The upper end of a vertical spit needs steadying from a post behind it. Measure from the spit's axis, and upward from the floor of the bracket on the post.

The bracket is a channel, 40.4 mm wide inside and 30 deep, from 324 to 535 mm behind the axis. Three M8 bolts cross it at 362, 431 and 500 mm, 16 mm up. Each runs in a 12 mm sleeve, 40 mm long.

At the axis, a round boss of 42 mm diameter, from −1 to 31 mm in height, holds the spit's top bearing. It passes on 50 N in any horizontal direction. The spit's tip stands 29 mm below the bracket floor and is lifted by 23 mm to free it, so keep that space clear.

Greasy heat and daily washing; 120 pieces a year.

Only 50 N acts here, but at 324 mm from the bracket, and sideways as well as along the arm. A 40 × 30 × 2 box tube in stainless 304 fits the channel with 0.4 mm to spare. The sideways stress is 50 × 324 / 2,750 = 5.9 MPa, and the tip moves about 0.05 mm.

The tube is sawn to 520 mm. Its front end is coped to the 42 mm boss, so the weld follows the curve. The side walls touch the boss only at their inner edge; outside they leave a V, 1.5 mm deep and up to 3.6 mm wide along the arm, which the weld must fill. The underside lies level with the bracket floor, 6 mm above the lifted spit.

Three 12.1 mm cross holes take the sleeves. These carry the bolts' clamping force, which would otherwise press the 2 mm walls in. The rear end is deburred and closed with a push-in silicone plug for its 36 × 26 mm opening; left open, it would let grease and wash water into a tube that can't be wiped out. The plug goes in after welding. Its head keeps within the tube's outline and is at most 5 mm thick, so that it stays inside the channel; its body is under 24 mm long, to clear the last sleeve. The 0.05 mm gaps round the sleeves lie under the channel's clamped sides.

The model, in build123d:

```python
"""Top arm. The origin lies on the spit's axis, 1139 below the bracket's floor; y points back to the post and z up."""

from math import radians, sin, tan
from build123d import *

RIGHT, BACK, UP = Vector(1, 0, 0), Vector(0, 1, 0), Vector(0, 0, 1)
LEFT = -RIGHT
CUT = Mode.SUBTRACT
BREAK = 0.3


def at(x, y, z, out=UP):
    """A place on a face; its z axis points out of the work."""
    return Plane((x, y, z), z_dir=out).location


TUBE_W = 40
TUBE_H = 30
TUBE_R = 4
LIGHT_T = 2
HEIGHT = 1180
TOP_BOSS_D = 42
TOP_BOSS_H = 32
TOP_ARM_Z = 1154
TOP_ARM_START = 10
TOP_ARM_END = 530
BRACKET_T = 3
BRACKET_GAP = 40.4
CRUSH_TUBE_D = 12
TOP_ARM_BOLTS = [at(BRACKET_GAP / 2 + BRACKET_T, 362 + 69 * k, TOP_ARM_Z + 1, RIGHT) for k in range(3)]


def outline(plane, points):
    """A closed sketch through (u, v), or (u, v, radius) at a rounded corner."""
    corners = []
    for a, b, c in zip(points[-1:] + points[:-1], points, points[1:] + points[:1]):
        tip, r = Vector(*b[:2]), b[2] if len(b) > 2 else 0
        u, v = (Vector(*a[:2]) - tip).normalized(), (Vector(*c[:2]) - tip).normalized()
        half = radians(u.get_angle(v)) / 2
        corners.append((tip + u * r / tan(half), tip + (u + v).normalized() * (r / sin(half) - r), tip + v * r / tan(half)) if r else (tip,))
    with BuildSketch(plane) as sketch:
        with BuildLine():
            for here, there in zip(corners, corners[1:] + corners[:1]):
                if len(here) == 3:
                    ThreePointArc(*here)
                if (here[-1] - there[0]).length > 1e-6:
                    Line(here[-1], there[0])
        make_face()
    face = sketch.sketch.face()
    return face if face.normal_at().dot(plane.z_dir) > 0 else -face


def rectangle(plane, u0, u1, v0, v1, r=0):
    return outline(plane, [(u0, v0, r), (u1, v0, r), (u1, v1, r), (u0, v1, r)])


def rod(d, z0, z1, place=Location(), mode=Mode.ADD):
    with Locations(place * Pos(0, 0, (z0 + z1) / 2)):
        Cylinder(d / 2, z1 - z0, mode=mode)


def tube(plane, w, h, wall, r, length):
    extrude(rectangle(plane, -w / 2, w / 2, -h / 2, h / 2, r), amount=length)
    extrude(rectangle(plane, wall - w / 2, w / 2 - wall, wall - h / 2, h / 2 - wall, r - wall), amount=length, mode=CUT)


def drill(places, d, depth, start=-0.5):
    """Holes that run into the work from start to depth below each place."""
    with Locations(*[p * Pos(0, 0, -(start + depth) / 2) for p in places]):
        Cylinder(d / 2, depth - start, mode=CUT)


TOP_BOSS_Z = TOP_ARM_Z - TOP_BOSS_H / 2

with BuildPart() as p:
    tube(Plane((0, TOP_ARM_START, TOP_ARM_Z), x_dir=LEFT, z_dir=BACK), TUBE_W, TUBE_H, LIGHT_T, TUBE_R, TOP_ARM_END - TOP_ARM_START)
    chamfer(p.edges().group_by(Axis.Y)[-1], BREAK)  # a push-in silicone plug closes this end
    rod(TOP_BOSS_D, TOP_BOSS_Z, HEIGHT, mode=CUT)
    drill(TOP_ARM_BOLTS, CRUSH_TUBE_D + 0.1, BRACKET_GAP + 2 * BRACKET_T)

result = p.part
```
